The core joins a brushless motor's magnets to its shaft and carries their flux. Measure from its front end, which stops against a 19.5 mm collar on the shaft.

The shaft's seat is 17.03 mm across and 41 mm long. Ten arc magnets, 42 mm inside and 48.3 mm outside diameter, 39 mm long, are glued round the core. They need a definite axial stop and a glue layer of 0.1 mm. A thin sleeve of 49 mm goes over them and is as long as they are.

The rotor turns at 3,000 rpm, gives up to 0.5 N m and gets warm. It is balanced after gluing, by taking metal from both ends of the core. 12,000 a year.

With magnets on the surface, the flux in the core hardly changes as it turns, so solid steel will do and laminations would only add cost. Free-cutting 11SMnPb30 turns quickly from bar, with bore and magnet seat cut in one chucking so that they run true to each other.

The seat is 41.8 mm, which leaves the 0.1 mm of glue under the magnets. A flange at the front, 44.5 mm across and 1 mm thick, is their stop. It stands 1.35 mm above the seat and stays well inside the sleeve.

Total length is 40.5 mm: flange, 39 mm of magnet and 0.5 mm for the rear chamfer, so the magnets rest on full diameter. The bore is 17 mm and grips the shaft by 0.03 mm, with chamfers to start the press. The ring between bore and seat is 12.4 mm thick, which leaves solid metal at both ends for balance drilling.

The part in CadQuery (millimetres):

```python
"""Rotor core."""

import cadquery as cq

LEAD_IN = 0.5
CORE_L = 40.5
CORE_BORE = 17
CORE_FLANGE_D, CORE_FLANGE_T = 44.5, 1
MAGNET_BORE = 42
MAGNET_GLUE = 0.2


def half_section(points):
    """Half the section of a round piece, from (diameter, z) corners."""
    return cq.Workplane("XZ").polyline([(d / 2, z) for d, z in points]).close()


def step_up(d, z, lead=LEAD_IN):
    """A diameter that starts at z with a chamfer."""
    return [(d - 2 * lead, z), (d, z + lead)]


def step_down(d, z, lead=LEAD_IN):
    """A diameter that ends at z with a chamfer."""
    return [(d, z - lead), (d - 2 * lead, z)]


CORE_OUTSIDE = [*step_up(CORE_FLANGE_D, 0, 0.3), (CORE_FLANGE_D, CORE_FLANGE_T), (MAGNET_BORE - MAGNET_GLUE, CORE_FLANGE_T), *step_down(MAGNET_BORE - MAGNET_GLUE, CORE_L)]
CORE_INSIDE = [(CORE_BORE + 1, 0), (CORE_BORE, LEAD_IN), (CORE_BORE, CORE_L - LEAD_IN), (CORE_BORE + 1, CORE_L)]

core = half_section([*CORE_OUTSIDE, *reversed(CORE_INSIDE)]).revolve(360, (0, 0, 0), (0, 1, 0))

result = core
```
